Design the hand lever that locks two side panels of a garden wagon together at a corner. 60,000 a year of this hand, plus as many mirrored.

It turns in a bracket with two 2 mm ears, 22 mm over their outsides, with 6.4 mm holes. Measure outward from the outboard ear's face: a collar welded to your lever fills 0 to 1.5 mm, and the other panel's 2 mm keeper plate lies from 1.8 to 3.8 mm, 26 mm high, its 8.5 mm notch round your shank. Turned down, the lever must stand across the keeper; turned up, it must let the notch pass. Past the inboard ear come a 0.7 mm wave washer gap and an M6 lock nut 7 mm high.

The axis is 14 mm in front of a flat post, against which the lever rests when down. A soft sleeve, 9 mm outside with a 5 mm bore and 1.5 mm thick over the tip, covers its end and must not pull off. The keeper can push outward with 125 N. Gloved hands, rain.

One bent wire can be shaft, bolt and handle together. I take 5.25 mm S235 wire, just under the pitch diameter of M6, so that the thread can be rolled with no turning. The pitch diameter is 5.35 mm, and at most 5.32 mm in the usual 6g, so on 5.4 mm wire the rolled thread would come out about 0.08 mm over and the nut would bind. 5.25 mm also leaves room for the zinc.

The shank is 41 mm long from the arm's axis, with 13 mm of thread: enough for collar, keeper, both ears, washer and nut, with 1.5 mm to spare. The arm turns off at a right angle on a 7 mm centre radius and runs 60 mm, so it blocks the keeper when down and gives a gloved hand leverage. If the keeper pushes at its lower edge, 13 mm off the axis, the wire sees 125 x 13 / 14.2, about 114 MPa, under half of S235's yield.

A further 30 mm kinks 18 degrees toward the post, so the covered end comes to rest there. An upset head, 6.2 mm across and 1.5 mm long, holds the sleeve. Zinc plating keeps the thread usable outdoors.

CAD program (FreeCAD, mm):

```python
"""Right lever."""

from math import cos, radians, sin, tan
import FreeCAD as App
import Part
from FreeCAD import Vector

LEVER_D, LEVER_M, LEVER_THREAD = 5.25, 6, 13  # wire just under the 5.35 pitch diameter of its rolled M6 thread, with room for the zinc
LEVER_R, LEVER_SHANK, LEVER_DROP, LEVER_KINK, LEVER_TAIL = 7, 41, 60, 18, 30
BARB_D, BARB_H = 6.2, 1.5  # a head on the lever's tip keeps the sleeve on


def bend_arc(before, corner, after):
    """The arc of radius LEVER_R that rounds the corner between two straights."""
    u = (before - corner).normalize()
    v = (after - corner).normalize()
    half = u.getAngle(v) / 2
    reach = LEVER_R / tan(half)
    middle = corner + (u + v).normalize() * (LEVER_R / sin(half) - LEVER_R)
    return Part.Arc(corner + u * reach, middle, corner + v * reach)


def lever_path(hand):
    """The shank along X, the arm down Y, its tail kinked toward the post, which is at z = -14.

    The origin is where the axes of shank and arm meet, 9.8 mm outward from the outboard ear's face.
    """
    tail = Vector(0, -cos(radians(LEVER_KINK)), -sin(radians(LEVER_KINK))) * LEVER_TAIL
    bend = Vector(0, -LEVER_DROP, 0)
    tip = bend + tail
    start, corner = Vector(-hand * LEVER_SHANK, 0, 0), Vector(0, 0, 0)
    elbow = bend_arc(start, corner, bend)
    kink = bend_arc(corner, bend, tip)
    curves = [
        Part.LineSegment(start, elbow.StartPoint),
        elbow,
        Part.LineSegment(elbow.EndPoint, kink.StartPoint),
        kink,
        Part.LineSegment(kink.EndPoint, tip),
    ]
    return Part.Wire([curve.toShape() for curve in curves]), tip, tail


def make_lever(hand):
    path, tip, tail = lever_path(hand)
    start, along = Vector(-hand * LEVER_SHANK, 0, 0), Vector(hand, 0, 0)
    profile = Part.Wire([Part.makeCircle(LEVER_D / 2, start, along)])
    rod = path.makePipeShell([profile], True, False)
    barb = Part.makeCylinder(BARB_D / 2, BARB_H, tip, tail * -1)
    thread = Part.makeCylinder(LEVER_M / 2, LEVER_THREAD, start, along)
    return rod.fuse(barb).fuse(thread).removeSplitter()


result = make_lever(1)
Part.show(result)
```
